Inside a robot hand, the thumb turns about an upright shaft, driven by a level worm, and one bracket must hold both; the datum is that shaft's axis at foot level, x sideways, y toward the back, in mm. Two flanged bearings (13 outside, flange 15 x 1) have their flanges' inner faces at heights 16.5 and 54.3, and the worm lies along x at y 14.6, height 19.5, with a 4 mm bush seat ending at x 8.35 and, from x -8.6 to -11.1, an 11 mm bore closed by a motor flange with M1.6 screws 9.6 above and below. The foot takes M3 screws at (-3.5,13), (-3.5,19.5) and a 2.5 dowel near (-7.8,16.2), a frame lies against the plane y 13 with M2.5 screws at x,z (0,36), (-4,49) and 2.5 pins at (-7.5,42), (1,46), the shaft's angle sensor lies on the upper arm's top at height 59 with an M1.6 screw at (0,10.5), the worm thrusts with 360 N, the thumb carries 30 N up to 121 from the shaft, and 150 are needed yearly.

Gear mesh depends on the distance between shaft and worm, so I keep both sets of bores in one piece. It is milled from 7075, because the walls are thin and the 360 N thrust acts on them directly.

A spine 4.5 mm thick carries the upper arm, 3.7 mm thick, and the foot carries the lower one, 3.5 mm thick, with the bearings pressed in from between them. The arms are 16.4 mm across at their ends, which leaves 1.7 mm round each bearing. A 0.8 mm fillet joins the upper arm's underside to the spine, where its bending is greatest. It starts 7.7 mm from the shaft's axis and the bearing's flange reaches 7.5 mm, which leaves 0.2 mm between them. A 2.1 mm fillet would start at 6.4 mm, and the flange would ride 0.3 mm up it and couldn't sit flat. An end mill with a 0.8 mm corner radius cuts the fillet from the front.

The worm's two walls are 2.5 mm thick. A bar above the worm ties them together, and the far wall hangs from it and thickens toward it. The motor-side bore is wide enough for the worm to go in from that end.

The foot's dowel sits in a slot, so it fixes the bracket in one direction and doesn't fight the pins that join it to the frame.

The model, in build123d:

```python
"""Thumb bracket, in the hand's coordinates: the shaft's axis stands at x 27, y -20, and the foot's underside lies at z 16."""

import math
from build123d import *

THUMB_AXIS = (27, -20)
RUN = 0.03
SLIP = 0.01
END_PLAY = 0.05
PIN = 3
LINK_PIN = 2.5
SHAFT = 5
LEAD_IN = 0.3
BUSH_SEAT, BUSH_LENGTH = 4, 2.5
SCREW_DEPTH = 4.5
MODULE = 0.8
TEETH = 25
WORM_D = 9.2
WHEEL_WIDTH = 6
WHEEL_D = TEETH * MODULE
CENTRES = (WORM_D + WHEEL_D) / 2
WORM_SPAN = (-4.8, 5.6)
THRUST_BEARINGS = {"Far": (PIN, 8, 3.5), "Near": (SHAFT, 10, 4)}  # F3-8M and F5-10M: bore, outside, height
FAR_FACE = WORM_SPAN[0] - THRUST_BEARINGS["Far"][2] - END_PLAY
FAR_WALL = (FAR_FACE - BUSH_LENGTH, FAR_FACE)
MOTOR_WALL = (8.6, 11.1)
WORM_BORE = 11
FLANGE_EAR = 9.6
SWING_EAR = 9.1
BEARING = (13, 4, 15, 1)
ARMS, ARM_RADIUS = ((28, 31.5), (71.3, 75)), 8.2
WHEEL_Z = ARMS[0][1] + BEARING[3] + WHEEL_WIDTH / 2
SPINE, BRACKET_FOOT, BRACKET_BAR = (-11.5, -7, 31), (29, 3), (5.9, 11.8)  # spine: front, back, outer side; the bar over the worm, from its axis
BRACKET_BOLTS, BRACKET_PINS = [(27, 52), (23, 65)], [(19.5, 58), (28, 62)]
SENSOR_EAR = 10.5
FLANGE_TOP = 16
FOOT_BOLTS = {"frame": [(-24.4, -11.5), (-19.5, -6.5)], "bracket": [(23.5, -7), (23.5, -0.5)]}
FOOT_DOWELS, DOWEL_DEPTH = {"frame": (-24.6, -5.3), "bracket": (19.2, -3.8)}, 5.5  # a round hole in the frame and a slot in the bracket take them
FOOT_BOLT_DEPTH = 8


def disc(a, b, d):
    return Face(Wire.make_circle(d / 2, Plane((a, b, 0))))


def belt(*rounds):
    """The outline that runs anticlockwise round circles (a, b, r); a negative r is a hollow, none a corner."""
    rounds = [(Vector(c[0], c[1]), c[2] if len(c) > 2 else 0) for c in rounds]
    runs = []
    for (p, r), (q, s) in zip(rounds, rounds[1:] + rounds[:1]):
        way = (q - p).normalized().rotate(Axis.Z, math.degrees(math.asin((r - s) / (q - p).length)))
        out = Vector(way.Y, -way.X)
        runs.append((p + out * r, q + out * s, way))
    edges = []
    for (start, end, way), following in zip(runs, runs[1:] + runs[:1]):
        edges.append(Edge.make_line(start, end))
        if (following[0] - end).length > 1e-6:
            edges.append(Edge.make_tangent_arc(end, way, following[0]))
    return Face(Wire(edges))


def outline(*corners):
    """A polygon through corners (a, b) or (a, b, fillet radius)."""
    points = [Vector(c[0], c[1]) for c in corners]
    if sum(p.cross(q).Z for p, q in zip(points, points[1:] + points[:1])) < 0:
        return outline(*corners[::-1])
    rounds = []
    for k, (p, corner) in enumerate(zip(points, corners)):
        r = corner[2] if len(corner) > 2 else 0
        back, on = (points[k - 1] - p).normalized(), (points[(k + 1) % len(points)] - p).normalized()
        centre = p + (back + on) * (r / abs(on.cross(back).Z)) if r else p
        rounds.append((centre.X, centre.Y, math.copysign(r, on.cross(back).Z)))
    return belt(*rounds)


def rect(a0, a1, b0, b1, r=0):
    return outline((a0, b0, r), (a1, b0, r), (a1, b1, r), (a0, b1, r))


def polar(radius, angle, about=(0, 0)):
    return about[0] + radius * math.cos(math.radians(angle)), about[1] + radius * math.sin(math.radians(angle))


def along_x(sketch, x0, x1, mode=Mode.ADD):
    """Extrudes a sketch drawn in y, z."""
    extrude(Plane.YZ.offset(x0) * sketch, x1 - x0, dir=(1, 0, 0), mode=mode)


def along_y(sketch, y0, y1, mode=Mode.ADD):
    """Extrudes a sketch drawn in x, z."""
    extrude(Plane.XZ.offset(-y0) * sketch, y1 - y0, dir=(0, 1, 0), mode=mode)


def along_z(sketch, z0, z1, mode=Mode.ADD):
    """Extrudes a sketch drawn in x, y."""
    extrude(Plane.XY.offset(z0) * sketch, z1 - z0, dir=(0, 0, 1), mode=mode)


def reamed(axis, centre, d, mouth, end, both=False):
    """A hole along x, y or z for a pin, shaft or bush, with a lead-in at its mouth or at both ends."""
    k, r, depth = "xyz".index(axis), d / 2, abs(end - mouth)
    far = [(r, depth - LEAD_IN), (r + LEAD_IN, depth)] if both else [(r, depth)]
    frame = Plane((*centre[:k], mouth, *centre[k:]), z_dir=tuple((end - mouth) * (i == k) for i in range(3)))
    add(frame * Solid.revolve(Plane.XZ * outline((0, 0), (r + LEAD_IN, 0), (r, LEAD_IN), *far, (0, depth)), 360, Axis.Z), mode=CUT)


CUT = Mode.SUBTRACT
FLANGE_SCREWS, SWING_SCREWS = ([(0, way * ear) for way in (-1, 1)] for ear in (FLANGE_EAR, SWING_EAR))
ROTATION_WORM = (THUMB_AXIS[1] + CENTRES, WHEEL_Z)


def bracket_walls():
    """From and to in x of the walls at the motor's end and the far end of the rotation worm."""
    return [(THUMB_AXIS[0] - b, THUMB_AXIS[0] - a) for a, b in (MOTOR_WALL, FAR_WALL)]


(left, motor_face), (far_face, right) = bracket_walls()
(front, back, side), (y, z), (x0, y0), (bar, sill) = SPINE, ROTATION_WORM, THUMB_AXIS, BRACKET_BAR
with BuildPart() as arm:
    low, high = ARMS[1]
    along_z(belt((x0, y0, ARM_RADIUS), (side, front + 1), (motor_face, front + 1)), low - 3, high)
    along_x(rect(-40, front, low - 9, low, 0.8), 0, 40, CUT)  # the fillet clears the bearing's flange
with BuildPart() as far_wall:  # hangs from the bar, and thickens toward it
    along_x(belt((y, z, 3.2), (y + 3.2, z + sill), (front, z + sill), (front, z + bar)), far_face, right + 2)
    along_y(outline((right, z + 3), (right, z - 9), (right + 9, z - 9), (right + 9, z + sill), (right + 2, z + sill), (right + 2, z + bar)), front, BRACKET_FOOT[1], CUT)
with BuildPart() as bracket:
    along_x(rect(front, BRACKET_FOOT[1], FLANGE_TOP, z - bar), left, BRACKET_FOOT[0])
    along_x(outline((front, FLANGE_TOP), (BRACKET_FOOT[1], FLANGE_TOP), (BRACKET_FOOT[1], z + bar), (y + 3.2, z + sill), (front, z + sill), (front, z + bar), (front - 1, z + 2), (front - 1, z - bar)), left, motor_face)
    along_x(rect(front, y + 3.2, z + bar, z + sill), left, far_face)
    along_x(rect(front, back, z + sill, ARMS[1][1]), left, side)
    along_z(belt((x0, y0, ARM_RADIUS), (BRACKET_FOOT[0], front + 1), (motor_face, front + 1)), *ARMS[0])
    add([arm.part, far_wall.part])
    along_z(disc(x0, y0, BEARING[0] - SLIP), ARMS[0][0], ARMS[1][1], CUT)
    reamed("x", (y, z), WORM_BORE + SLIP, left, motor_face)
    reamed("x", (y, z), BUSH_SEAT, right, far_face)
    for _, rise in FLANGE_SCREWS:
        along_x(disc(y, z + rise, 1.6), left, left + SCREW_DEPTH, CUT)
    for centre in BRACKET_BOLTS:
        along_y(disc(*centre, 2.5), front, back, CUT)
    for centre in BRACKET_PINS:
        reamed("y", centre, LINK_PIN, back, front)
    for centre in FOOT_BOLTS["bracket"]:
        along_z(disc(*centre, 3), FLANGE_TOP, FLANGE_TOP + FOOT_BOLT_DEPTH, CUT)
    along_z(Pos(*FOOT_DOWELS["bracket"]) * belt(*((x, 0, (LINK_PIN + RUN) / 2) for x in (-0.5, 0.5))), FLANGE_TOP, FLANGE_TOP + DOWEL_DEPTH, CUT)
    along_z(disc(*polar(SENSOR_EAR, 90, THUMB_AXIS), 1.6), ARMS[1][1] - SCREW_DEPTH, ARMS[1][1], CUT)

result = bracket.part
```
